- Shows by eye when a robot's elbow stands at zero. It turns with the elbow's hub.
- Hub: 186 mm diameter. Heights below are measured down from its top face.
- Fixing: two M3 button screws, heads 5.7 mm across and 1.65 mm high, 15 mm down and 8° either side of the zero line.
- It is read against a fixed mark with a 1.5 mm slit, whose lower edge is 8 mm above the hub's top.
- Obstacle: as the hub turns, the part passes a fixed 8 mm sensor, centred 6 mm down, whose face is 2 mm from the hub.
- The sensor looks for a recess in the hub's rim, 3 mm deep and reaching from the top face to 13 mm down. It begins 13.8° to one side of the zero line, and the part must not cover it.
- Grease and dust get wiped off it, so it must stay readable without paint.
- 60 a year.

A painted line would be wiped away, so the mark is a slit in bare stainless 304. The strip is laser-cut from 1 mm sheet and rolled to the hub's 186 mm.

Thickness is set by the sensor: 1 mm of metal leaves 1 mm of air in the 2 mm gap. The screw heads would not pass there, but they lie lower, 2 mm below the sensor's edge.

The strip is 16 mm high, from 7 to 23 mm below the hub's top, and covers 24° of arc, about 39 mm. That leaves metal outside both 3.4 mm screw holes, and the strip ends 1.8°, about 3 mm, short of the sensor's recess. The slit opens at the upper edge, towards the fixed mark. It is 1.5 mm wide like its partner and 6 mm long; at this radius its width is 0.9°, so it serves for a check by eye and not for calibration.

The part in CadQuery (millimetres):

```python
"""Hub mark, drawn upside down: z points down, z = 0 lies 5 mm below the hub's top face, and the zero line is on +x."""

import cadquery as cq

CLEAR = {3: 3.4, 4: 4.5, 5: 5.5, 6: 6.6, 8: 9, 10: 11, 12: 13.5, 16: 17.5}
HUB_D = 186
HUB_MARK_ARC = 24
MARK_SCREWS = 8
MARK_H, MARK_T, MARK_SLIT = 16, 1, (1.5, 6)


def both(size):
    return (-size, size)


def rolled_strip(d, t, low, high, arc):
    """A strip that lies round a diameter, its middle on +x."""
    return (
        cq.Workplane("XZ")
        .moveTo(d / 2, low)
        .lineTo(d / 2 + t, low)
        .lineTo(d / 2 + t, high)
        .lineTo(d / 2, high)
        .close()
        .revolve(arc, (0, 0, 0), (0, 1, 0))
        .rotate((0, 0, 0), (0, 0, 1), -arc / 2)
    )


d = HUB_D
arc = HUB_MARK_ARC

mark = rolled_strip(d, MARK_T, 2, 2 + MARK_H, arc)

screw = cq.Workplane("YZ", origin=(d / 2 + 2, 0, MARK_H / 2 + 2)).circle(CLEAR[3] / 2).extrude(-4)
for a in both(MARK_SCREWS):
    mark = mark.cut(screw.rotate((0, 0, 0), (0, 0, 1), a))

# the slit that the zero is read by
slit = cq.Workplane("XY").box(d, MARK_SLIT[0], 2 + MARK_SLIT[1], centered=(False, True, False))
mark = mark.cut(slit)

result = mark
```
